A line sensor on a classroom robot is a circuit board, 14 mm wide and 31 high, that stands upright against a flat, powder-coated front plate. We need what goes between them: it must hold the board without tools and keep its solder joints, up to 2 mm high, off the metal.

Measure from the board's lower end and its centre line. The plate's outer edge is 5.5 mm from the centre line on one side; on the other, a hole in the plate begins at 11.7 mm. The plate is flat up to 32.4 mm. The emitter's and receiver's leads come through the board at 1.9 mm and should stay free.

Pupils may tug the wires with 5 N along the plate. Dry rooms; 4,000 a year.

Double-sided foam tape does both jobs at once, holding and insulating, so I die-cut a plain pad from it with no further work.

It is 3 mm thick. The solder joints stand 2 mm high and sink into the foam, which leaves a millimetre before the metal. The pad is 15 mm wide, half a millimetre over the board on each side, so a board set slightly off by hand is still backed across its width.

It is 29 mm high and starts 3 mm above the board's lower end, which keeps the emitter's and receiver's leads free. Its top, at 32 mm, is still on the flat of the plate. Part of its width hangs past the plate's edge, so about 13 x 29 mm sticks to the metal. A 5 N tug then shears it at 0.013 MPa, which is little for such tape. The corners have a 1 mm radius.

CAD program (CadQuery, mm):

```python
"""Sensor pad: x runs across the board, y up it, and z from the plate to the board.

The origin is the middle of the pad's face on the plate: on the board's centre line, 17.5 mm above its lower end.
"""

import cadquery as cq

FOAM_T = 3
PAD_CORNER = 1
SENSOR_PAD = (15, 29)
size = SENSOR_PAD
thick = FOAM_T

pad = (
    cq.Workplane("XY")
    .rect(*size)
    .extrude(thick)
    .edges("|Z")
    .fillet(PAD_CORNER)
)

result = pad
```
